The two lower steps of a machine's access stair need a tread that also closes the riser below it. One design has to serve both.

- Stair width 2,030; depth of a step 300, counted from its rear edge; rise 165.
- Four bearers, 40 wide and as long as the step is deep, lie under the tread at a pitch of 663.
- At the rear edge stand the legs of the step above, with their front faces at depth 0. The riser above comes down on this tread between depths 3 and 6.
- The lowest tread's top is 190 above the concrete.
- At both ends a handrail post, 60 across the stair, stands on depths 270 to 300.
- People and tools weigh up to 400 kg, and may all be near the front edge between two bearers.
- Oily shoes must not slip.
- Yearly need: 20.

People load a step mostly at its front edge, so that is where this tread gets its stiffness. It is 3 mm S235 sheet with one fold, 165 deep, along the front. With 400 kg midway between bearers, 623 apart in the clear, the moment is 3.9 kN × 0.623 / 4 = 0.61 kN m. The fold alone has 3 × 165² / 6 = 13,600 mm³ and sees about 45 N/mm².

The fold's depth equals the rise. On the middle step it ends on the tread below; on the lowest it stops 25 above the concrete, so an uneven floor doesn't lift it.

The rear edge stays flat and straight. It butts on the legs behind and passes under the riser above, where a fold would be in the way. It is the softer edge, and alone it would be too soft. When someone of 100 kg puts a heel there midway between bearers, the moment is 0.98 kN × 0.623 / 4 = 0.15 kN m. Even the whole 300 of flat sheet has only 300 × 3² / 6 = 450 mm³ and would see about 340 N/mm², where S235 yields at 235. So the riser above is welded to this tread along the front of its foot, 50 in every 150. It is the same 165 deep fold and carries the rear edge too: that heel adds 0.15 kN m / 13,600 mm³, about 11 N/mm², to the 45 it may already see.

Lugs 1.5 high, embossed on the turret, give grip. They stop short of the end strips on which the posts stand.

CAD program (CadQuery, mm):

```python
"""Step tread. x runs across the stair from one end; y = 0 lies at depth 150, with the front toward +y; z = 0 is the tread's flat top.
The foot of the riser above is welded along the rear edge, 50 in every 150, and stiffens it."""

import cadquery as cq


def row(count, pitch, middle=0):
    return [middle + (i - (count - 1) / 2) * pitch for i in range(count)]


TREAD = 3
CHEQUER_PITCH, CHEQUER = 43, (44, 8, 1.5)  # its lugs are embossed, at twice the pitch of rolled ones
CHEQUER_BORDER = 48  # from a lug's middle to the plate's edge
STAIR_L = 2030
STEP_GOING = 300
STEP_RISE = 165
HANDRAIL_H = 60


def chequer_lug():
    length, width, height = CHEQUER
    return cq.Workplane("XY").rect(length, width).extrude(height, taper=45).val()


def chequered(plate, x, y):
    """A tread plate with lugs embossed crosswise between two pairs of limits."""
    us, vs = (
        row(int(abs(b - a) - 2 * CHEQUER_BORDER) // CHEQUER_PITCH + 1, CHEQUER_PITCH, (a + b) / 2)
        for a, b in (x, y)
    )
    places = [
        cq.Location((u, v, 0), (0, 0, 1), 45 * (-1) ** i)
        for i, u in enumerate(us)
        for v in vs[i % 2::2]
    ]
    lug = chequer_lug()
    lugs = cq.Workplane("XY").pushPoints(places).eachpoint(lambda place: lug.moved(place))
    return plate.union(lugs).cut(lugs.translate((0, 0, -TREAD)))


# A tread's folded edge, from the top round to the underside
edge = STEP_GOING / 2
inside, outside = edge + TREAD, edge + 2 * TREAD

tread = (
    cq.Workplane("YZ")
    .moveTo(-edge, 0)
    .lineTo(edge, 0)
    .tangentArcPoint((outside, -2 * TREAD), relative=False)
    .lineTo(outside, -STEP_RISE)
    .lineTo(inside, -STEP_RISE)
    .lineTo(inside, -2 * TREAD)
    .tangentArcPoint((edge, -TREAD), relative=False)
    .lineTo(-edge, -TREAD)
    .close()
    .extrude(STAIR_L)
)

result = chequered(tread, (HANDRAIL_H, STAIR_L - HANDRAIL_H), (-STEP_GOING / 2, STEP_GOING / 2 + 4 * TREAD))
```
